A home sensor has to hang beside the edge of a steel plate and look up at a passing steel block. Please design what holds it. Take radii from the steering axis along the sensor's line, and heights from the plate's underside.

The plate is 9.8 thick and ends at radius 87; it can be drilled, with screws put in from above. A casting under it comes out to radius 77. The sensor is M12 x 1, upright at radius 101. Its tip must stand 4.3 above the datum, 2 below the block. Its thread runs from 2.2 to 36 below the datum. It comes with a 6 mm hexagon nut, 18 across flats, for below, and a washer and ring nut, 5 high together, for above. Only vibration loads it. 600 a year, dry and dusty.

The sensor stands outside the plate while the only fixing face is under it, in the 10 mm between the casting and the plate's edge. The holder is therefore a stepped block: a heel under the plate and a lower shelf reaching out. With so little load, milled aluminium is enough.

The heel runs from radius 78.5 to 87 and is 32 mm wide. Two M4 threads, 20 mm apart and 9 deep, take screws from above and keep the block from turning.

The shelf's top lies 8.2 mm below the datum. The washer and ring nut then end 3.2 below it, still on the sensor's thread, which stops at 2.2. The shelf is 9 mm thick, with a plain 12.2 mm hole, so the sensing gap is set with the two nuts. Its end is rounded to a 14 mm radius, which supports the hexagon nut over its corners. Straight sides run tangent from there to the heel.

The model, in CadQuery:

```python
"""Sensor holder. x is the radius along the sensor's line, and z the height above the floor: the plate's underside, the brief's datum, lies at z = 216.2."""

import math
import cadquery as cq

THREAD_PITCH = {2.5: 0.45, 3: 0.5, 4: 0.7, 5: 0.8, 6: 1, 8: 1.25}
DRILL_POINT, RUN_OUT = 140, 3  # a blind thread is drilled RUN_OUT pitches deeper
PLATE_TOP, PLATE_T = 226, 9.8  # the base plate: 10 thick, ground on both faces
PLATE_LOW = PLATE_TOP - PLATE_T
SENSOR_R = 101
HOLDER_IN, HOLDER_STEP, HOLDER_W, HOLDER_NOSE, HOLDER_LOW, HOLDER_SHELF = 78.5, 87, 32, 14, 199, 208
HOLDER_BOLTS = [(82.5, -10), (82.5, 10)]
THREAD_D, THREAD_DEPTH = 4, 9
SENSOR_HOLE_D = 12.2


def tapped_hole(d, depth):
    """A blind thread and its drilled end, down along z from the origin."""
    pitch = THREAD_PITCH[d]
    core = round(d - pitch, 1 if d > 3 else 2)
    deep = depth + RUN_OUT * pitch
    tip = deep + core / 2 / math.tan(math.radians(DRILL_POINT / 2))
    return (
        cq.Workplane("XZ")
        .polyline([(0, 0), (d / 2, 0), (d / 2, -depth), (core / 2, -depth), (core / 2, -deep), (0, -tip)])
        .close()
        .revolve(360, (0, 0), (0, 1))
    )


def tangent_point(point, centre, radius, side):
    """Where a line from the point touches a circle; side 1 leaves the circle on its left."""
    x, y = point[0] - centre[0], point[1] - centre[1]
    angle = math.atan2(y, x) + side * math.acos(radius / math.hypot(x, y))
    return centre[0] + radius * math.cos(angle), centre[1] + radius * math.sin(angle)


heel = [(HOLDER_IN, HOLDER_W / 2), (HOLDER_IN, -HOLDER_W / 2)]
shoulders = [(HOLDER_STEP, -HOLDER_W / 2), (HOLDER_STEP, HOLDER_W / 2)]
nose = [tangent_point(p, (SENSOR_R, 0), HOLDER_NOSE, side) for p, side in zip(shoulders, (1, -1))]

holder = (
    cq.Workplane("XY", origin=(0, 0, HOLDER_LOW))
    .polyline([*heel, shoulders[0], nose[0]])
    .threePointArc((SENSOR_R + HOLDER_NOSE, 0), nose[1])
    .lineTo(*shoulders[1])
    .close()
    .moveTo(SENSOR_R, 0)
    .circle(SENSOR_HOLE_D / 2)
    .extrude(HOLDER_SHELF - HOLDER_LOW)
)
block = (
    cq.Workplane("XY", origin=(0, 0, HOLDER_SHELF))
    .polyline([*heel, *shoulders])
    .close()
    .extrude(PLATE_LOW - HOLDER_SHELF)
)
holder = holder.union(block)

for x, y in HOLDER_BOLTS:
    holder = holder.cut(tapped_hole(THREAD_D, THREAD_DEPTH).translate((x, y, PLATE_LOW)))

result = holder
```
